Eight wire pairs, four on each face, end on this piece, which carries their signals to spring contacts in a switch port: 15 a face at 0.8 mm pitch, made for a 1.0 mm thick edge. It stands on edge in a metal nose, and from the plug's rear face the wires end at x = 34.5 with their insulation stopping at 31.8, and the guard blades end at x = 69. The nose's inner walls lie 6.4 mm above and below the centre line and are 1.1 mm thick, with windows 1.2 mm wide centred at x = 49 and 58.5; the upper rear one is 4.0 mm long and the other three 3.0. The insertion force must reach those walls without loading the solder, and a card must not seat upside down; 600,000 a year.

Conductors on both faces at 0.8 mm pitch make this a printed board: FR4, 1.0 mm thick, routed to outline. It runs from x = 32 to 67.5, which keeps its front edge 1.5 mm behind the blades. Its 12.5 mm width leaves 0.15 mm to each wall.

Two tabs on each edge carry the insertion force. They are 0.9 mm high, so they enter the wall by 0.75 mm and stay 0.35 mm below its outer face. Each is 0.2 mm shorter than its window. The upper rear tab is 3.8 mm long and cannot enter a 3.0 mm window, so a card turned over stands proud and is noticed.

A router cannot cut a sharp inside corner. A 0.5 mm radius relief on either side of each tab keeps its flanks straight down to the root, where a fillet would catch the window, and 0.3 mm chamfers lead the tabs in. The front edge is bevelled 0.9 mm long at 20° on both faces, so it lifts the springs instead of butting against them.

The model, in OpenSCAD:

```openscad
// Paddle card.

$fn = 96;

// [x, length] of the tabs on the cover edge, then on the other
TABS = [[[49, 3.8], [58.5, 2.8]], [[49, 2.8], [58.5, 2.8]]];
CARD_T = 1;
CARD_W = 12.5;
CARD_TIP_X = 67.5;
BEVEL_L = 0.9;
BEVEL_ANGLE = 20;
CARD_X = 32;
TAB_H = 0.9;
TAB_LEAD = 0.3;
ROUTER_R = 0.5;

// chamfered tab, centred on x = 0 and rooted in the card below y = 0
module tab(length) {
    polygon([
        [-length / 2, -ROUTER_R],
        [-length / 2, TAB_H - TAB_LEAD],
        [-length / 2 + TAB_LEAD, TAB_H],
        [length / 2 - TAB_LEAD, TAB_H],
        [length / 2, TAB_H - TAB_LEAD],
        [length / 2, -ROUTER_R],
    ]);
}

// x from the plug's rear face, +y up, toward the cover, which is the plug's upper half.
// Two chamfered tabs on each edge stand in the nose's windows, with a router relief beside each.
module card_outline() {
    difference() {
        union() {
            translate([CARD_X, -CARD_W / 2])
                square([CARD_TIP_X - CARD_X, CARD_W]);
            for (i = [0, 1], t = TABS[i])
                mirror([0, i])
                    translate([t[0], CARD_W / 2])
                        tab(t[1]);
        }
        for (i = [0, 1], t = TABS[i], end = [-1, 1])
            mirror([0, i])
                translate([t[0] + end * (t[1] / 2 + ROUTER_R), CARD_W / 2])
                    circle(r = ROUTER_R);
    }
}

// side view of the card, bevelled on both faces at the tip
bevel_h = BEVEL_L * tan(BEVEL_ANGLE);
module side() {
    rotate([90, 0, 0])
        linear_extrude(2 * CARD_W, center = true)
            polygon([
                [CARD_X, 0],
                [CARD_TIP_X - BEVEL_L, 0],
                [CARD_TIP_X, bevel_h],
                [CARD_TIP_X, CARD_T - bevel_h],
                [CARD_TIP_X - BEVEL_L, CARD_T],
                [CARD_X, CARD_T],
            ]);
}

intersection() {
    linear_extrude(CARD_T) card_outline();
    side();
}
```
